The upright arm of a take-out robot is a hollow aluminium section that is open at the top, where dust and drips would fall in and an edge would be left for hands to catch on. Its end face measures 100 x 64 mm, with a ledge that stands out 2.5 mm further along 8.5 mm at one end of a short side, and it has four M6 threads at 60 x 44 mm about the centre of the 100 x 64 mm. The arm speeds up and brakes hard all day, so weight counts; 120 a year.

Nothing loads this cover except its own acceleration, so it should be light, flat and easy to replace. A 3 mm plate of 6061-T6 weighs about 50 g; steel of the same thickness would weigh three times that at the top of a fast arm.

The outline is 102.5 x 64 mm, so it covers the ledge as well. Along the other 55.5 mm of that side it steps back by 2.5 mm, flush with the arm's side, because a straight edge would overhang the arm there by as much, a lip that hands can catch on. Its four main corners have a 4 mm radius, which takes the sharpness off for hands. The step has 0.8 mm on its outer corner and 1.5 mm in its inner one, which a 3 mm cutter can mill.

Four 6.6 mm holes match the M6 threads. Their centres lie 10 mm from the long edges, so a button head 10.5 mm across sits fully on the plate. The heads stay on top, because 3 mm is too thin to sink them.

Outline and holes are milled in one clamping from sheet, which suits 120 a year without any tool.

The part in build123d (millimetres):

```python
"""Stage lid, in the arm's coordinates: its underside lies on z = 922, the centre of the 100 x 64 face is at x = 0, y = 78.5, and the ledge points to -x."""

import math
from build123d import *

X, Y, Z = Vector(1, 0, 0), Vector(0, 1, 0), Vector(0, 0, 1)
CUT = Mode.SUBTRACT
CLEAR = {3: 3.4, 4: 4.5, 5: 5.5, 6: 6.6, 8: 9, 10: 11, 12: 13.5, 16: 17.5, 20: 22}
SHOULDER = 2.5
LEDGE_L = 8.5  # the ledge's length along y, from the rear
SECOND_HALF = 50
SECOND_FRONT = 46.5
SECOND_REAR = 110.5
SECOND_TO = 922
SECOND_PORTS = [(x, y) for x in (-30, 30) for y in (56.5, 100.5)]


def on_z(z, pairs):
    return [Vector(x, y, z) for x, y in pairs]


def aim(at, way, across=None):
    """A place at `at` with its z along `way` and its x along `across`."""
    return Location(Plane(Vector(at), x_dir=across, z_dir=way))


def rods(points, way, d, length, mode=Mode.ADD):
    with Locations(*[aim(p, way) for p in points]):
        Cylinder(d / 2, length, align=(Align.CENTER, Align.CENTER, Align.MIN), mode=mode)


def holes(points, way, d, depth):
    rods(points, way, d, depth, CUT)


def outline(corners, plane=Plane.XY):
    """A sketch through corners (u, v) or (u, v, radius)."""
    with BuildSketch(plane) as sketch:
        turn = sum(a[0] * b[1] - b[0] * a[1] for a, b in zip(corners, corners[1:] + corners[:1]))
        Polygon(*[c[:2] for c in corners[:: 1 if turn > 0 else -1]], align=None)
        for corner in corners:
            if len(corner) > 2 and corner[2]:
                fillet(sketch.vertices().sort_by_distance((*corner[:2], 0))[0], corner[2])
    return sketch.sketch


def prism(axis, start, end, corners, mode=Mode.ADD):
    """An outline in (y, z), (x, z) or (x, y), extruded along x, y or z."""
    plane, way = {"x": (Plane.YZ.offset(start), X), "y": (Plane.XZ.offset(-start), Y), "z": (Plane.XY.offset(start), Z)}[axis]
    extrude(outline(corners, plane), amount=abs(end - start), dir=way * math.copysign(1, end - start), mode=mode)


with BuildPart() as part:
    ledge, step = -SECOND_HALF - SHOULDER, SECOND_REAR - LEDGE_L  # it covers the ledge, and is flush with the arm's side beside it
    prism("z", SECOND_TO, SECOND_TO + 3, [(-SECOND_HALF, SECOND_FRONT, 4), (SECOND_HALF, SECOND_FRONT, 4), (SECOND_HALF, SECOND_REAR, 4), (ledge, SECOND_REAR, 4), (ledge, step, 0.8), (-SECOND_HALF, step, 1.5)])
    holes(on_z(SECOND_TO, SECOND_PORTS), Z, CLEAR[6], 3)

result = part.part
```
